Design the pin that joins a rod to a crank in a robot arm. Datum: the middle of the rod's eye, along the pin. Two taper roller bearings of 15 mm bore fill the eye, with a spacer between their inner rings, which end at 15.25 on both sides. A sleeve, 25 outside, fills the gap from there to the crank, which is 22 thick, from 21 to 43, with a 15 mm reamed hole. On the other side a lip seal sits from 16 to 20, with its lip at 17.5 to 18.5, and needs a 25 mm running surface there. The rings, sleeve and crank must be clamped solid. In part of its swing the crank passes a fixed wall at 26 on the seal's side and another at 82 beyond the crank; with the crank raised, the way is free for the pin to go in from the seal's side. The rod pulls and pushes with up to 10.7 kN and swings through 107°. Expect grease inside and welding dust outside. 800 a year.

The crank holds the pin at one end only, so bending decides the material. With 10.7 kN on a 21 mm lever, a 15 mm shank sees about 680 MPa. I take 42CrMo4 bar, bought tempered, with a guaranteed yield of 750 MPa. That is a narrow margin for a rare peak, and the nut's pull uses it up at 12 kN. A firm M12 nut pulls with about 30 kN, at some 70 N m over its own drag. That adds 170 MPa, and a shank that bent alone would yield at 850. So the clamped sleeve must share the bending: at 30 kN its end face can carry about 240 N m before half of it lifts, against the load's 225. The nut must be tightened to that torque, and the pin needs a test at full load.

The head is 25 mm across and 7 thick. It presses on the inner ring, and its rim is the seal's running surface. It ends at 22.25, clear of the wall by 3.75 mm.

The shank is 14.98 and stops at 40, 3 mm inside the crank. An M12 thread goes on to 62, so a washer and locknut bear on the crank and draw the whole stack tight. A 3 mm slot across the head holds the pin while the nut is turned. It is 3 deep and so ends at 19.25, 0.75 mm short of the seal's lip.

CAD program (CadQuery, mm):

```python
"""Rod pin."""

import cadquery as cq

CRANK_X = 21
CRANK_T = 22
ROD_RIB = 7
PIN_D = 15
PIN_HEAD = 25

CRANK_FACE = CRANK_X + CRANK_T
CONE_X = ROD_RIB / 2 + 11.75  # over the cones of a 30202 pair
PIN_END = CRANK_FACE + 19

head = (
    cq.Workplane("XY", origin=(0, 0, -CONE_X - 7))
    .circle(PIN_HEAD / 2)
    .extrude(7)
    .edges("%CIRCLE")
    .chamfer(1)
)
shank = (
    cq.Workplane("XY", origin=(0, 0, -CONE_X))
    .circle((PIN_D - 0.02) / 2)
    .extrude(CRANK_FACE - 3 + CONE_X)
    .faces(">Z")
    .edges()
    .chamfer(1)
)
end = (
    cq.Workplane("XY", origin=(0, 0, CRANK_FACE - 3))
    .circle(12 / 2)
    .extrude(PIN_END - CRANK_FACE + 3)
    .faces(">Z")
    .edges()
    .chamfer(1.2)
)

# driver slot
slot = cq.Workplane("XY", origin=(0, 0, -CONE_X - 7)).rect(PIN_HEAD + 8, 3).extrude(3)

result = head.union(shank).union(end).cut(slot)
```
